- Carries the control electronics of a driverless vehicle above its charging coil.
- Datum: vehicle's middle, x across, y lengthwise.
- Stands on four M5 posts at x = -59 and -151, y = 89 and 433.
- M4 mounting points: computer (1 kg, 25 W) at (-24, 156) and (-196, 156); rail at (-22, 266) and (-194, 266); gyro at (-22, 345) and (-68, 345); sounder at (-22, 392) and (-68, 392).
- Circuit board on M3 posts at x = -85 and -195, y = 333 and 403.
- Room: x from -210 to 0, y from 80 to 443. An 8 mm cable rises at x = 0. Higher up, four M6 screw heads stand 3.3 mm out of the wall at x = -210.
- All units are fitted from above; the underside is out of reach.
- Closed, dry bay with moving air; constant shaking.
- 150 a year.

Nuts can't be held from below, so every unit screws into threads in the plate itself. That sets the thickness: 5 mm gives an M4 screw seven turns, without inserts.

Aluminium spreads the computer's heat into the moving air and needs no coating in a dry bay. The plate is laser-cut flat and then tapped; it has no bends.

It measures 194 x 358 mm, from x = -206 to -12. That leaves 4 mm to the wall, so it can be let down past the screw heads there with 0.7 mm to spare, and keeps its inner edge 8 mm from the rising cable's surface.

The four post holes are 5.5 mm and take up small errors between the posts. The M4 and M3 threads follow the units' feet. The corners are rounded to 5 mm.

The part in CadQuery (millimetres):

```python
"""Control plate."""

import cadquery as cq

WALL = 5
WEB_X = 215
PLATE_X = (12, WEB_X - WALL)
PLATE_Y = (82, 440)
PLATE_T = 5
POSTS = [(x, y) for x in (59, 151) for y in (89, 433)]
RAIL_AT = (-108, 266)
RAIL_SCREW = 86
CONTROL_BOARD_AT = (-140, 368)
CONTROL_BOARD_HOLES = [(i * 55, j * 35) for i in (1, -1) for j in (1, -1)]
UNITS = {
    "computer": dict(feet=[(86, 0), (-86, 0)], at=[(-110, 156)]),
    "gyro": dict(feet=[(23, 0), (-23, 0)], at=[(-45, 345)]),
    "sounder": dict(feet=[(23, 0), (-23, 0)], at=[(-45, 392)]),
}
CLEAR = {3: 3.4, 4: 4.5, 5: 5.5, 6: 6.6, 8: 9, 10: 11}


def unit_screws(*names):
    return [(x + dx, y + dy) for name in names for x, y in UNITS[name]["at"] for dx, dy in UNITS[name]["feet"]]


CONTROL_SCREWS = unit_screws("computer", "gyro", "sounder")
RAIL_SCREWS = [(RAIL_AT[0] + i * RAIL_SCREW, RAIL_AT[1]) for i in (1, -1)]
BOARD_POSTS = [(CONTROL_BOARD_AT[0] + x, CONTROL_BOARD_AT[1] + y) for x, y in CONTROL_BOARD_HOLES]

plate = (
    cq.Workplane("XY", origin=(4 - PLATE_X[1], PLATE_Y[0], -PLATE_T))
    .box(PLATE_X[1] - PLATE_X[0] - 4, PLATE_Y[1] - PLATE_Y[0], PLATE_T, centered=False)
    .edges("|Z")
    .fillet(5)
    .faces(">Z")
    .workplane(origin=(0, 0, 0))
    .pushPoints([(-x, y) for x, y in POSTS])
    .hole(CLEAR[5])
    .faces(">Z")
    .workplane(origin=(0, 0, 0))
    .pushPoints(CONTROL_SCREWS + RAIL_SCREWS)
    .hole(4)
    .faces(">Z")
    .workplane(origin=(0, 0, 0))
    .pushPoints(BOARD_POSTS)
    .hole(3)
)

result = plate
```
